Please design the lower half of a toy's battery box. A child clips the box on two rails by hand; opening it must take a tool. Datum: the middle of the lower edges of the cover's end plates, which run from y -28.5 to 28.5, level with the underside; y rearward, z up. The box's front stands 4.5 mm ahead of the end plates.

- Rails: 8.8 mm tubes along y at x ±32, z -5.5, free from y -37 to 16. An 11 mm cube sits on each from y 16 to 27, and another stands behind it from y 28.8.
- Cover: end plates 89.7 mm apart inside, with windows 6.4 mm wide, z 1.5 to 4.5, at y -9.5 and 14.5. Bosses at x ±41, y -14.5 end at z 14.8.
- Cover screws: ST2.2 × 16 from below, necked to 1.5 mm for 10.2 mm under the head. They must not get lost.
- Board: underside at z 14.1, holes at (±27, 23) and (-9, -2), ST2.2 × 6.5 screws.
- Battery pack: 45.5 × 21.2 × 10.8 mm, centred at y -19.

100,000 a year.

The rails decide the underside. Four jaws between the rails snap under them with barbs of about 0.7 mm, and a stiff cradle opposite each jaw bears on the rail's top and outside. A window in the floor above each barb lets the mould's core form it without a slide. Lengthwise, each rear jaw and a small tab hold the cube between them with 0.3 mm at each end.

The tray is moulded in ABS with 1.2 mm walls and a rim at z 7. Ramped barbs on its ends snap into the cover's windows, and the screws secure it.

Each screw sits in a 4.5 mm well. Its head bears on a 1.2 mm wall with a 1.9 mm hole. The 2.2 mm thread cuts through that hole once; after that the 1.5 mm neck lies in it, and an undone screw cannot drop out.

Three posts carry the board at z 14.1, behind the pack, and low ribs keep the pack in place.

The part in CadQuery (millimetres):

```python
"""Box base."""

import math
import cadquery as cq

WALL = 1.2
RIB = 1.0  # at its tip
DRAFT = 0.6  # degrees
SHUT_OFF = 3  # where the halves of a mould shut on each other
PLAY = 0.1
LEAD_IN = 0.3
CUBE = 11  # across a connector's flats
TUBE_D = 8.8
SHORT_TUBE = 21
STEP = SHORT_TUBE + CUBE  # from node to node on a short tube
PITCH = 2 * STEP / 5  # of the toy's grid: each rail lies 2.5 pitches from the middle
WHEEL_D = 36
TRAY_PEGS = (6, 9)
TRAY_COLLAR = 3.6
POST_X = PITCH * (TRAY_PEGS[0] - 1) / 2
ARM_SLOPE = 45
ARM_REACH = 4 * STEP * math.cos(math.radians(ARM_SLOPE))  # from the toy's front axle back to the middle of the cubes on the rails
ROW = [0, *(ARM_REACH + PITCH * (k - 7) for k in range(1, TRAY_PEGS[1]))]
AXLE_Z = WHEEL_D / 2
TRAY_Z = AXLE_Z + CUBE / 2 + SHORT_TUBE + TRAY_COLLAR / 2
RAIL_Z = 2 * TRAY_Z - AXLE_Z
SCREW_L = 6.5
PILOT_D = 1.75
CLEAR_D = 2.5
BOSS_D = 4.4
WELL_D = 4.5  # round a sunk head
BOX_W = 92
BOX_D = 57
BOX_AT = (0, ROW[8] - (CUBE + BOX_D) / 2 - 0.3, RAIL_Z + CUBE / 2)
BOX_H = 22.5
BOX_BULGE = 4.5  # the front stands ahead of the end plates
BOX_R = 5
BOX_SEAM = 7
CATCH_Y = (-9.5, 14.5)
CATCH_WINDOW = (6.4, 3)
CATCH_Z = 1.5
CATCH_BARB = 0.45
CLIP_Y = (-24, 10.7)  # jaws that snap under the rails from between them
CLIP_L = 10
CLIP_T = 1.2
CLIP_BARB = 0.7
CRADLE = (4.5, 7)  # opposite each jaw a fixed rib reaches so far beyond the rail and so far down
BOX_TAB = (4, 4)  # width and depth; with the rear jaws it sets the box along the rails
BOX_SCREWS = [(x, -14.5) for x in (-41, 41)]  # from below, one at each end wall: the cover comes off only with a tool, to renew the pack
COVER_SCREW = (16, 10.2, 1.5)  # captive: length, and length and diameter of its neck
KEEPER_D = 1.9  # the thread cuts through this hole once, and then cannot drop back
COVER_BOSS = BOX_H - WALL - SCREW_L  # where the cover's bosses meet the base's
COVER_SEAT = COVER_BOSS - COVER_SCREW[1] + PLAY  # under the screws' heads
BOARD_Z = 14.1
BOARD_HOLES = [(-27, 23), (27, 23), (-9, -2)]
PACK_AT = (0, -19, WALL)
PACK = (45.5, 21.2, 10.8)  # two HR03 cells, welded together in a sleeve: no other cell can be put in and charged
PACK_PLAY = 0.3
PACK_RIBS = (-13, 13)
LEAN = math.tan(math.radians(DRAFT))


def post(places, d, tip, root):
    """Round bosses or cored holes along z: d across at the tip, wider by their draft at the root."""
    length = abs(root - tip)
    way = cq.Vector(0, 0, 1 if root > tip else -1)
    cone = cq.Solid.makeCone(d / 2, d / 2 + LEAN * length, length, cq.Vector(0, 0, tip), way)
    return cq.Workplane("XY").pushPoints(places).eachpoint(lambda loc: cone.moved(loc))


def bore(places, d, start, end):
    """Plain holes along z."""
    return cq.Workplane("XY", origin=(0, 0, start)).pushPoints(places).circle(d / 2).extrude(end - start)


def pilots(places, mouth, floor):
    """Cored holes for tapping screws, at their size half way down the thread."""
    return post(places, PILOT_D - 2 * LEAN * (abs(floor - mouth) - SCREW_L / 2), floor, mouth)


def block(places, size, root, tip, r=0, taper=DRAFT):
    """Rounded blocks or pockets along z: of that size at the root, narrower by their draft at the tip."""
    outline = cq.Sketch().rect(*size)
    if r:
        outline = outline.vertices().fillet(r)
    solid = cq.Workplane("XY").placeSketch(outline).extrude(abs(tip - root), taper=taper)
    if tip < root:
        solid = solid.rotate((0, 0, 0), (1, 0, 0), 180)
    shape = solid.translate((0, 0, root)).val()
    return cq.Workplane("XY").pushPoints(places).eachpoint(lambda loc: shape.moved(loc))


def rib(places, size, tip, root):
    """Ribs along z, of that size at the tip."""
    return block(places, [s + 2 * LEAN * abs(tip - root) for s in size], root, tip)


BOX_BODY = (BOX_W - 2 * WALL - 2 * PLAY, BOX_D + BOX_BULGE)  # between the end plates
CLIP_NOSE = -CUBE / 2 - math.sqrt(CLIP_BARB * (TUBE_D - CLIP_BARB))  # where a jaw's barb lies on its rail
CLIP_WINDOW = (3, CLIP_L + 1.2)  # in the floor over each barb
CLIP_WINDOWS = [(way * (POST_X - TUBE_D / 2 - 0.47 + CLIP_WINDOW[0] / 2), y) for way in (-1, 1) for y in CLIP_Y]


def box_body(tip, inset=0):
    """The part of the box between its end plates, from the seam down to the height tip."""
    front = block([(0, -BOX_BULGE / 2)], [s - 2 * inset for s in BOX_BODY], BOX_SEAM, tip, BOX_R - inset)
    back = block([(0, BOX_D / 4)], (BOX_BODY[0] - 2 * inset, BOX_D / 2 - 2 * inset), BOX_SEAM, tip, WALL + 0.5 - inset)
    solid = front.union(back)
    if not inset:
        solid = solid.faces("<Z").edges().fillet(0.8)
    return solid


rail = -CUBE / 2  # height of the rails' axes
r = TUBE_D / 2

# bears on top of its rail and outside it
cradle_profile = (
    cq.Sketch()
    .polygon([
        (1, 0),
        (-r - CRADLE[0], 0),
        (-r - CLIP_T - LEAD_IN, -CRADLE[1]),
        (-r - LEAD_IN, -CRADLE[1]),
        (-r - PLAY / 2, rail),
        (-r, rail + 1),
        (-1.5, rail + r),
        (1, rail + r),
        (1, 0),
    ])
    .push([(0, rail)])
    .circle(r, mode="s")
    .reset()
)
cradle = (
    cq.Workplane("XZ", origin=(0, WALL, 0))
    .placeSketch(cradle_profile)
    .extrude(2 * WALL)
    .intersect(block([(0, 0)], (4 * TUBE_D, WALL + 0.1), 0, -CUBE))
)

# a jaw, about its rail
hook = (
    cq.Workplane("XZ", origin=(0, CLIP_L, 0))
    .polyline([
        (r + 0.4, 0),
        (r + 0.05, rail),
        (r - CLIP_BARB + 0.05, CLIP_NOSE),
        (r + 0.1, CLIP_NOSE - 1.4),
        (r + CLIP_T + 0.1, CLIP_NOSE - 1.4),
        (r + CLIP_T + 0.6, 0),
    ])
    .close()
    .extrude(2 * CLIP_L)
    .intersect(block([(0, 0)], (2 * TUBE_D, CLIP_L), 0, -CUBE))
)

x = BOX_BODY[0] / 2
barb_l = CATCH_WINDOW[0] - 2 * LEAD_IN
barb = (
    cq.Workplane("XZ", origin=(0, barb_l / 2, 0))
    .polyline([
        (x - 0.5, CATCH_Z - 0.5),
        (x + PLAY + CATCH_BARB, CATCH_Z + PLAY + CATCH_BARB),
        (x + PLAY + CATCH_BARB, CATCH_Z + 0.8),
        (x - 0.5, CATCH_Z + CATCH_WINDOW[1] + 1),
    ])
    .close()
    .extrude(barb_l)
)

body = box_body(0).cut(box_body(WALL, WALL))
for angle in (0, 180):
    for y in CATCH_Y:
        body = body.union(barb.rotate((0, 0, 0), (0, 0, 1), angle).translate((0, y, 0)))
for x, angle in ((-POST_X, 0), (POST_X, 180)):
    for y in CLIP_Y:
        for part in (hook, cradle):
            body = body.union(part.rotate((0, 0, 0), (0, 0, 1), angle).translate((x, y, 0)))

tab_y = ROW[7] + CUBE / 2 + LEAD_IN + WALL / 2 - BOX_AT[1]
body = (
    body
    .cut(block(CLIP_WINDOWS, CLIP_WINDOW, WALL, 0, taper=SHUT_OFF))
    .union(block([(x, tab_y) for x in (-POST_X, POST_X)], (BOX_TAB[0], WALL), WALL, -BOX_TAB[1]))
    .union(post(BOARD_HOLES, BOSS_D, BOARD_Z, WALL))
    .cut(pilots(BOARD_HOLES, BOARD_Z, BOARD_Z - SCREW_L))
    .cut(post(BOARD_HOLES, 2.2, BOARD_Z - SCREW_L - WALL, 0))
    .union(post(BOX_SCREWS, WELL_D + 2 * RIB + 0.1, BOX_SEAM, WALL))  # the screws' wells are one with the end walls
    .union(post(BOX_SCREWS, CLEAR_D + 2 * RIB + 0.4, COVER_BOSS, BOX_SEAM))
    .cut(post(BOX_SCREWS, WELL_D, COVER_SEAT, 0))
    .cut(post(BOX_SCREWS, CLEAR_D, COVER_SEAT + WALL, COVER_BOSS))  # takes the thread when a screw is undone
    .cut(bore(BOX_SCREWS, KEEPER_D, COVER_SEAT, COVER_SEAT + WALL))
)

# ribs round the pack
x, y = (s / 2 + PACK_PLAY for s in PACK[:2])
top = BOX_SEAM - 2 * PLAY
side_ribs = [(way * (x + RIB / 2), PACK_AT[1] + side * PACK[1] / 4) for way in (-1, 1) for side in (-1, 1)]
end_ribs = [(at, PACK_AT[1] + side * (y + WALL)) for at in PACK_RIBS for side in (-1, 1)]
body = body.union(rib(side_ribs, (RIB, 4), top, WALL)).union(rib(end_ribs, (RIB, 2 * WALL), top, WALL))

result = body
```
